Under the front of a spray drone's tank sits the circuit board that runs pumps and valves. It needs a housing that can be potted and that also carries the flow meter.

Positions are from the housing's centre, x across, y up, depth from the side facing the tank.
- Tank: two M5 rivet nuts at x ±36, y 43, their heads 1 mm proud. The wall lies in a recess 132 mm wide, with 10 mm radii in its inner corners.
- Board: 102 × 62 × 1.6 mm, 2.9 mm screws at x ±46, y 0.
- Two cable sockets on the board, 38 × 13 mm, at x ±28, y 24, standing 28 mm off it and facing away from the tank.
- Flow meter: 150 g with four hoses, M3 threads at x ±18, y 0, on the outside.
- Hosed down daily, pesticide, vibration.
- 20,000 a year.

I make a tray that is open toward the tank. Held face down, it takes the board and then the potting, so it needs no lid. The resin would run out round the sockets, so each first gets a bead of silicone, 19 mm off the board, which the face squeezes as the board goes in. It must set before the resin is poured.

It is 112 × 72 mm outside, which keeps its edges over the flat of the recess, between the radii. Walls and face are 2.5 mm, leaving about 2 mm round the board. At 30 mm deep, the sockets stand 6 mm out of the face through windows with 0.2 mm of play in all at their tightest. Two posts hold the board 8 mm in from the open side, which leaves room behind it for solder joints and potting.

The flow meter screws on from inside through two holes in the face, before the board goes in. Two ears, 3 mm thick, reach up to the rivet nuts. The nuts' heads hold the box 1 mm off the wall, so its bare lower edge would hang free and could knock on the tank. I therefore fill the resin level with the rim and stick two pads of soft closed-cell rubber along that edge, 10 mm square and 2 mm thick, at x ±40, y −31. They take up the gap, which squeezes them to half at most. At about 0.1 N/mm² they then push with 20 N, 67 mm below the roots of the ears, and bend these at 28 N/mm². A strip along the whole edge would push with 112 N and bend them at 156 N/mm², too much for moist nylon. Thicker pads would lever on the rivet nuts.

PA6-GF30 stands the vibration and the hose pull. Every window, post and hole lies along the draw, so a plain two-part mould makes it.

The part in CadQuery (millimetres):

```python
"""Payload box. Open toward the tank; the flow meter sits on its face."""

import math
import cadquery as cq

DRAFT = 1.0
CLEAR = {2.5: 2.9, 2.9: 3.4, 3: 3.4, 4: 4.5, 4.2: 4.7, 5: 5.5, 6: 6.6, 8: 8.4}
PILOT = {2.9: 2.3, 4.2: 3.3}  # cored holes for thread-forming screws


def slope(angle):
    return math.tan(math.radians(angle))


TANK_GROOVE = [(76, -260), (66, -160)]
PAYLOAD_AT = (0, TANK_GROOVE[1][1], 296)
PAYLOAD_BOX = (112, 72, 30)
PAYLOAD_SCREWS = [(-46, 0), (46, 0)]
PAYLOAD_PORTS = [(-28, 24), (28, 24)]
PAYLOAD_PORT = (38, 13)


def oblong(w, h, r, start, end, x=0, y=0):
    """A block with rounded corners; it narrows from start to end by the draft."""
    sketch = cq.Sketch().rect(w, h).vertices().fillet(r)
    return cq.Workplane("XY").placeSketch(sketch).extrude(end - start, taper=DRAFT).translate((x, y, start))


def pegs(spots, d, start, end, draft=DRAFT):
    """Round bosses, d across at start."""
    height = abs(end - start)
    peg = cq.Solid.makeCone(
        d / 2,
        d / 2 - height * slope(draft),
        height,
        cq.Vector(0, 0, start),
        cq.Vector(0, 0, 1 if end > start else -1),
    )
    return cq.Workplane("XY").pushPoints(spots).eachpoint(lambda loc: peg.moved(loc))


TANK_NUTS = [(x, PAYLOAD_AT[1], PAYLOAD_AT[2] + 43) for x in (-36, 36)]
PAYLOAD_EARS = [(x, z - PAYLOAD_AT[2]) for x, _, z in TANK_NUTS]
METER_SCREWS = [(-18, 0), (18, 0)]

w, h, deep = PAYLOAD_BOX
part = oblong(w, h, 7, 0, deep)
# the ears bear on the rivet nuts' heads, 1 mm off the tank; two rubber pads, stuck on the resin at x ±40, y -31, take up the gap below
for x, y in PAYLOAD_EARS:
    part = part.union(oblong(16, 20, 5, 0, 3, x, y - 2))
part = (
    part.cut(oblong(w - 5, h - 5, 4.5, 0, deep - 2.5))
    .union(pegs(PAYLOAD_SCREWS, 6.6, deep - 2, 8, 0.6))
    .cut(pegs(PAYLOAD_SCREWS, PILOT[2.9] + 0.1, 8, deep - 3, 0.5))
    .cut(pegs(PAYLOAD_EARS, CLEAR[5] + 0.1, 0, 3))
    .cut(pegs(METER_SCREWS, CLEAR[3] + 0.1, deep - 2.5, deep))
)
for x, y in PAYLOAD_PORTS:
    part = part.cut(oblong(PAYLOAD_PORT[0] + 0.3, PAYLOAD_PORT[1] + 0.3, 3, deep - 2.5, deep, x, y))

result = part
```
